Between a rigid saddle and the gloved back of a hand lies this pad, which spreads 60 N for minutes at a time and 148 N at peak; the steady pressure must stay under 30 kPa. The saddle's underside is an arch of 88 mm radius, and its edges run, by angle from the crown toward the little finger, from x = 36 to 56 mm (x toward the fingers) at −19°, 30 to 56 at −15°, 25 to 56 at −9°, 2 to 56 at −4°, 2 to 55 at 18°, 20 to 53 at 21°, 25 to 51 at 31° and 29 to 49 at 33°. Ten gloves a year each need one, for dry rooms, and no hard edge may reach the hand.

Foam spreads the load and follows a hand that never matches the arch exactly. An arch of one radius unrolls flat, so the pad is cut from 3 mm sheet and set warm to 88 mm outside and 85 mm inside radius.

It follows the saddle's outline but stands out 1.5 mm all round, so that the hand meets foam before it meets the rim. That makes about 35 cm². The steady pressure is 60 N / 35 cm² = 17 kPa if it bears evenly, and 148 N gives 42 kPa for a moment. The margin to 30 kPa is there for uneven contact, which has to be tried on a hand.

The part in FreeCAD (millimetres):

```python
"""Hand pad."""

import FreeCAD as App
import Part
from FreeCAD import Vector

ARCH_R = 88
HAND_PAD_T = 3
PAD_LAP = 1.5
SADDLE_ROWS = ((-19, 36, 56), (-15, 30, 56), (-9, 25, 56), (-4, 2, 56), (18, 2, 55), (21, 20, 53), (31, 25, 51), (33, 29, 49))  # angle from the crown to the far side, rear, front
PAD_ROWS = tuple((angle + (angle > 0) - (angle < 0), rear - PAD_LAP, front + PAD_LAP) for angle, rear, front in SADDLE_ROWS)


def arched(rows, radius, thickness, start=0):
    """A sheet curved about X with this inside radius, through rows of (angle, rear, front); the angle start lies on Z."""
    def across(angle, rear, front, more):
        turn = App.Rotation(Vector(1, 0, 0), start - angle)
        low, high = radius - more, radius + thickness + more
        corners = [Vector(rear, 0, low), Vector(front, 0, low), Vector(front, 0, high), Vector(rear, 0, high)]
        points = [turn.multVec(p) for p in corners]
        return Part.makePolygon(points + points[:1])

    widest = max(front for angle, rear, front in rows)
    profile = Part.Face(across(rows[0][0] - 1, -10, widest, 0))
    rolled = profile.revolve(Vector(0, 0, 0), Vector(-1, 0, 0), rows[-1][0] - rows[0][0] + 2)

    # Where the front runs straight at its widest, the end of the rolled sheet forms it
    sections = []
    for (angle, rear, front), following in zip(rows, rows[1:] + rows[-1:]):
        if front == widest and following[2] == widest:
            front += 2
        sections.append(across(angle, rear, front, 2))
    return rolled.common(Part.makeLoft(sections, True, True))


pad = arched(PAD_ROWS, ARCH_R - HAND_PAD_T, HAND_PAD_T, PAD_ROWS[0][0])

result = pad
Part.show(result)
```
